An operator's panel stands on a square steel post of 80 mm, and this part ties the post to a concrete floor in an indoor workshop. With the post's axis as origin and the operator on the -y side, someone may push or pull the panel along y with 200 N at a height of about 1,020 mm; the straight edge of a neighbouring machine's floor plate lies 108 mm from the axis, in the direction 42° from +y toward -x. We build 200 of these stands a year, with one such part in each.

The push tips the stand with 200 x 1.02 = 204 N m, so the plate must put its anchors well away from the edge over which it tips. It is 200 x 160 mm, cut by laser from 10 mm S235, which welds readily to the post.

Four 13.5 mm holes take M12 anchors at x = ±80, y = -90 and 30. Whichever way the stand tips, the far pair has a lever of 140 mm. If that pair carries everything, each anchor pulls with 204 / 0.14 / 2 = 730 N.

The plate is set 30 mm toward the operator, away from the machine. Its corners have a 20 mm radius. The nearest one stays 12 mm from the machine's edge; a square corner would leave less than 4. A 40 mm hole lies under the post.

The model, in build123d:

```python
"""Stand foot."""

from build123d import *

STAND_FOOT_T = 10
DOWN = (Align.CENTER, Align.CENTER, Align.MAX)
WAYS = {"+X": (1, 0, 0), "-X": (-1, 0, 0), "+Y": (0, 1, 0), "-Y": (0, -1, 0), "+Z": (0, 0, 1), "-Z": (0, 0, -1)}


def facing(way, level, spots=((0, 0),)):
    """Places on the face that looks along way; spots are the other two coordinates."""
    k = "XYZ".index(way[1])
    return [Plane((*s[:k], level, *s[k:]), (0, 1, 0) if k == 0 else (1, 0, 0), WAYS[way]).location for s in spots]


def drilled(places, d, depth):
    with Locations(*places):
        Cylinder(d / 2, depth, align=DOWN, mode=Mode.SUBTRACT)


def rounded(width, height, r, z=0, x=0, y=0):
    with BuildSketch(Plane.XY.offset(z)) as shape:
        with Locations((x, y)):
            RectangleRounded(width, height, r)
    return shape.sketch


def stand_anchors():
    return [(x, y - 30) for x in (-80, 80) for y in (-60, 60)]


with BuildPart() as foot:
    extrude(rounded(200, 160, 20, y=-30), STAND_FOOT_T)
    drilled(facing("+Z", STAND_FOOT_T, stand_anchors()), 13.5, STAND_FOOT_T)
    drilled(facing("+Z", STAND_FOOT_T), 40, STAND_FOOT_T)

result = foot.part
```
